At each end of a shuttle car a plate carries the wheels that steer it along a centre rail. The front plate also carries the travel gearmotor; both are to be alike. x runs outward from the car's middle, y from the rail's middle, z from the floor.

- Two upright cheeks, inner faces at y ±110, stand on the plate from the beam (x 590) to x 806.
- The gearmotor, 44 kg, stands at z 168 on M10 screws at x 640 and 760, y ±48. Peak output torque: 390 N m about y.
- Two wheel carriers hang underneath on M10 bolts at x 925 ±52, y ±102. Each must shift 4 mm either way across the rail. Side force: 2.4 kN.
- A rail wiper fits against an upright face at x 1,030, on M8 screws at y ±18, z 130.
- The rail's top is at z 108.5; stay clear.
- 40 a year.

One S235 plate, 10 mm thick, laser-cut with a single fold, covers all three jobs.

The flat part is 250 mm wide, so it reaches past the cheeks' 220 mm spacing and takes a weld along each. The gearmotor's feet are 120 mm apart, so 390 N m pulls with 390 / 0.12 = 3.3 kN on a pair of screws, 62 mm inside the cheeks.

The carriers hang from four slots, 19 × 11 mm, set across the rail: 4.5 mm of shift each way for an M10 bolt, to close the wheels on the rail's flanks.

At the outer end the plate narrows to 80 mm and folds down to z 113, which leaves 4.5 mm over the rail. This nose is the wiper's upright face. Its two M8 threads have the full 10 mm of plate, and the fold stiffens the overhanging end.

The carriers set the nose's width. The fold's inner radius of 12 mm begins at x 1,008, and the carriers reach x 1,010, with their inner sides at y 48. Under a nose of 130 mm their square top edge would foul the bend by 0.2 mm between y 48 and 65, and they wouldn't seat flat. At 80 mm the nose ends at y 40 and folds down between them: pushed in by the slots' full 4.5 mm, they come to y 43.5 and still clear it by 3.5 mm.

Four 24 × 12 mm notches in the side edges lie over the carriers.

CAD program (CadQuery, mm):

```python
"""Guide plate."""

import cadquery as cq

BOTH = (-1, 1)
CLEAR = {5: 5.5, 6: 6.6, 8: 9, 10: 11, 12: 13.5, 16: 17.5}
BEAM = (100, 150, 5, 10)
BEAM_X = 540
BEAM_OUT = BEAM_X + BEAM[0] / 2
WIPER_SCREW_Y = 18
GUIDE_WIPER_SCREW_Z = 130
PLATE_TOP, PLATE_T, PLATE_BEND, PLATE_W, PLATE_SHOULDER, PLATE_NOSE, NOSE_W, NOSE_Z = 168, 10, 12, 250, 1002, 1030, 80, 113  # the nose folds down between the carriers, clear of their top edges
CARRIER_X = 925
CARRIER_BOLT_X, CARRIER_BOLT_Y, CARRIER_SLOT = 52, 102, 19
WING_NOTCH, WING_NOTCH_X = (24, 12), 25  # width and depth; from the middle of the carrier
GEAR_X = 690
GEAR_FEET = [(x, y) for x in (-50, 70) for y in (-48, 48)]


def make_guide_plate():
    """Carries the guide wheels and a wiper; the front one also carries the travel gearmotor."""
    under = PLATE_TOP - PLATE_T
    bend_x, bend_z = PLATE_NOSE - PLATE_T - PLATE_BEND, under - PLATE_BEND
    nose = (
        cq.Workplane("XZ")
        .moveTo(PLATE_NOSE, NOSE_Z)
        .lineTo(PLATE_NOSE, bend_z)
        .tangentArcPoint((bend_x, PLATE_TOP), relative=False)
        .lineTo(BEAM_OUT, PLATE_TOP)
        .lineTo(BEAM_OUT, under)
        .lineTo(bend_x, under)
        .tangentArcPoint((PLATE_NOSE - PLATE_T, bend_z), relative=False)
        .lineTo(PLATE_NOSE - PLATE_T, NOSE_Z)
        .close()
        .extrude(NOSE_W / 2, both=True)
    )
    wings = (
        cq.Workplane("XY", origin=(BEAM_OUT, 0, under))
        .box(PLATE_SHOULDER - BEAM_OUT, PLATE_W, PLATE_T, centered=(False, True, False))
        .edges("|Z and >X")
        .fillet(10)
    )
    top = cq.Workplane("XY", origin=(0, 0, PLATE_TOP))
    notches = (
        cq.Workplane("XY", origin=(CARRIER_X, 0, PLATE_TOP))
        .rarray(2 * WING_NOTCH_X, PLATE_W, 2, 2)
        .rect(WING_NOTCH[0], 2 * WING_NOTCH[1])
        .extrude(-PLATE_T)
        .edges("|Z")
        .fillet(5)
    )
    spots = [(CARRIER_X + a * CARRIER_BOLT_X, b * CARRIER_BOLT_Y) for a in BOTH for b in BOTH]
    carrier_slots = top.pushPoints(spots).slot2D(CARRIER_SLOT, CLEAR[10], 90).extrude(-PLATE_T)
    gear_holes = (
        top.pushPoints([(GEAR_X + x, y) for x, y in GEAR_FEET])
        .circle(CLEAR[10] / 2)
        .extrude(-PLATE_T)
    )
    wiper_holes = (
        cq.Workplane("YZ", origin=(PLATE_NOSE, 0, 0))
        .pushPoints([(s * WIPER_SCREW_Y, GUIDE_WIPER_SCREW_Z) for s in BOTH])
        .circle(8 / 2)
        .extrude(-PLATE_T)
    )
    return nose.union(wings).cut(notches).cut(carrier_slots).cut(gear_holes).cut(wiper_holes)


result = make_guide_plate()
```
